A cable-driven motorcycle speedometer needs a housing, 20,000 a year, that drops into an 80 mm hole in a headlamp shell and sits damp but sheltered behind it. Measured from its axis and forward from its rear face, a 12.6 mm pilot on the axis and two M4 studs 17 mm to either side pass out through the back; a lamp holder snaps into a 13 mm hole 28.3 mm above the axis and needs a flat seat 15.5 mm across; and at 50 mm a lens-carrying ring rests on the mouth, its 77.2 mm skirt reaching 2.8 mm inside, while a metal rim of 84 mm inside diameter is rolled in behind the mouth to hold ring and lens down. The mounting clamp pulls the floor rearward with up to 540 N while the shell holds the rim, and a snagged cable adds a tilting moment of 6.6 N m.

The hole and the ring's skirt leave 1.4 mm a side for wall and clearance. Steel DC01 of 0.6 mm fits between them: 79 mm outside gives 0.5 mm a side in the hole, and the 77.8 mm bore gives the skirt 0.3 mm.

The clamp's 540 N puts under 4 MPa on the wall's section (π × 78.4 × 0.6 = 148 mm²). The floor, which it bends, is to be tested.

The mouth turns out into an 83.2 mm flange. It seats the ring and gives the rolled rim an edge to catch behind.

The blank is about 150 mm across, 1.9 times the case, so it is drawn twice. The floor's corner has a 3 mm outside radius, and the flat floor still reaches 36.5 mm from the axis, just past the lamp holder's seat at 36.05 mm.

The holes (12.7, 13 and two of 4.5 mm) are pierced after drawing, which would distort them. Zinc plating then covers the cut edges too.

The part in OpenSCAD (millimetres):

```openscad
// Case.

$fn = 96;

CASE_D = 79;  // for the 80 mm gauge hole of a headlamp shell
CASE_H = 50;
CASE_T = 0.6;
CASE_CORNER = 3;
FLANGE_D = 83.2;
LAMP_Y = 28.3;
LAMP_HOLE = 13;
PLAY = 0.2;
STUD_X = 17;
STUD_HOLE = 4.5;
NECK_PILOT_D = 12.5;

FLANGE_CORNER = 2 * CASE_T;
INNER_CORNER = CASE_CORNER - CASE_T;
RIM_CORNER = FLANGE_CORNER + CASE_T;

eps = 0.01;

function arc(center, r, from, to, steps = 24) = [
    for (i = [0:steps])
        let (a = from + (to - from) * i / steps)
        center + r * [cos(a), sin(a)]
];

// sheet section, outer side first, then back along the inner side
module section() {
    corner = [CASE_D / 2 - CASE_CORNER, CASE_CORNER];
    rim = [CASE_D / 2 + FLANGE_CORNER, CASE_H - CASE_T - FLANGE_CORNER];

    polygon(concat(
        [[0, 0]],
        arc(corner, CASE_CORNER, -90, 0),
        arc(rim, FLANGE_CORNER, 180, 90),
        [[FLANGE_D / 2, CASE_H - CASE_T], [FLANGE_D / 2, CASE_H]],
        arc(rim, RIM_CORNER, 90, 180),
        arc(corner, INNER_CORNER, 0, -90),
        [[0, CASE_T]]
    ));
}

module shell() {
    rotate_extrude($fn = 360) section();
}

module holes() {
    translate([0, 0, -eps])
        linear_extrude(CASE_T + 2 * eps) {
            circle(d = NECK_PILOT_D + PLAY);
            for (x = [-STUD_X, STUD_X])
                translate([x, 0]) circle(d = STUD_HOLE);
            translate([0, LAMP_Y]) circle(d = LAMP_HOLE);
        }
}

module case() {
    difference() {
        shell();
        holes();
    }
}

case();
```
